A 5 mm rod slides 11 mm through a gripper's drive. This part, pinned to it, must stop it from turning, end the stroke both ways and work the home switch.

Datum: rod axis, and the top of the 9 mm bronze bush on which the part lands when open.

- A 2 mm cross pin through the rod, at 3.5 mm height when open.
- A tower 22 mm across stands round the rod. Its two cheeks are 10.4 mm apart and begin at 5.5 mm. Its roof, at 18 mm, has a 14.4 mm bore and ends the closing.
- The way is open to 17.6 mm in front and 11.5 mm behind.
- Home switch: 22 mm in front. Its lever must be pressed down to 20.7 mm at the open end, and that point must be adjustable. Its case reaches up to 19.6 mm.

Worst loads are 50 N on either stop and 32 N mm of twist. 20 a year.

The stroke fixes the body's height: 18 mm between the stops less 11 mm of travel leaves 7 mm. It is 10 mm wide, so it slides with 0.2 mm on each side. When open, only its top 1.5 mm is between the cheeks, but over their 19 mm of length the 32 N mm is a push of less than 2 N at each end. It reaches 10.5 mm behind the rod and 17 mm in front, so it meets the roof on both sides of the bore and isn't tipped.

To reach the switch, a 5 mm thick fin rises in front of the tower, 1 mm clear of it. At its top a paddle runs forward over the switch, its underside at 22.8 mm. The paddle is 5.7 mm thick, the length of an M3 threaded insert. A set screw in it stands 2.1 mm out below and sets the switching point.

I print it solid in PETG, lying on its side, so that fin and paddle bend along the layers and not across them. The rod's bore is 5.1 mm. All three holes are drilled in a jig, since the cross pin's hole sets both stops.

The part in build123d (millimetres):

```python
"""Dog. Pinned on the rod: keeps it from turning, meets both stops squarely and carries the screw that presses the home switch."""

from build123d import *

LEAD_IN = 0.4  # chamfer of mouths and ends that go together
CROSS_PIN_D = 2
BUSH_TOP = -5.5  # this and POST_TOP are measured from where the cheeks begin; the part's own z = 0 is its underside
DOG_T, DOG_W, DOG_R = 7, 10, 1
DOG_BACK, DOG_REACH = 10.5, 26.5  # behind and before the rod
DOG_BORE = 5.1
FIN_FROM, FIN_TO = 12, 17  # it rises beside the tower and carries the paddle over the home switch
SETTER_OUT = 2.1
SETTER_UP = 7.6
POST_TOP = 6
INSERT_D = 4
INSERT_L = 5.7
BOARD_T = 1.6
BOARD_TOP = POST_TOP + BOARD_T
SWITCH_AT = (-4, -22)
PADDLE_Z = BOARD_TOP + SETTER_UP + SETTER_OUT - BUSH_TOP  # above the dog's underside
DOG_H = PADDLE_Z + INSERT_L

with BuildPart() as dog:
    with BuildSketch(Plane.YZ) as side:
        Polygon((DOG_BACK, 0), (DOG_BACK, DOG_T), (-FIN_FROM, DOG_T), (-FIN_FROM, DOG_H), (-DOG_REACH, DOG_H),
                (-DOG_REACH, PADDLE_Z), (-FIN_TO, PADDLE_Z), (-FIN_TO, 0), align=None)
        fillet(side.vertices(), DOG_R)
    extrude(amount=DOG_W / 2, both=True)
    chamfer(dog.faces().filter_by(Axis.X).edges(), LEAD_IN)
    with Locations(Location((0, 0, 0), (180, 0, 0))):
        CounterSinkHole(DOG_BORE / 2, DOG_BORE / 2 + LEAD_IN, DOG_T, 90)
    with Locations(Location((0, 0, DOG_T / 2), (0, 90, 0))):
        Hole(CROSS_PIN_D / 2)
    with Locations((0, SWITCH_AT[1], 0)):
        Hole(INSERT_D / 2)

result = dog.part
```
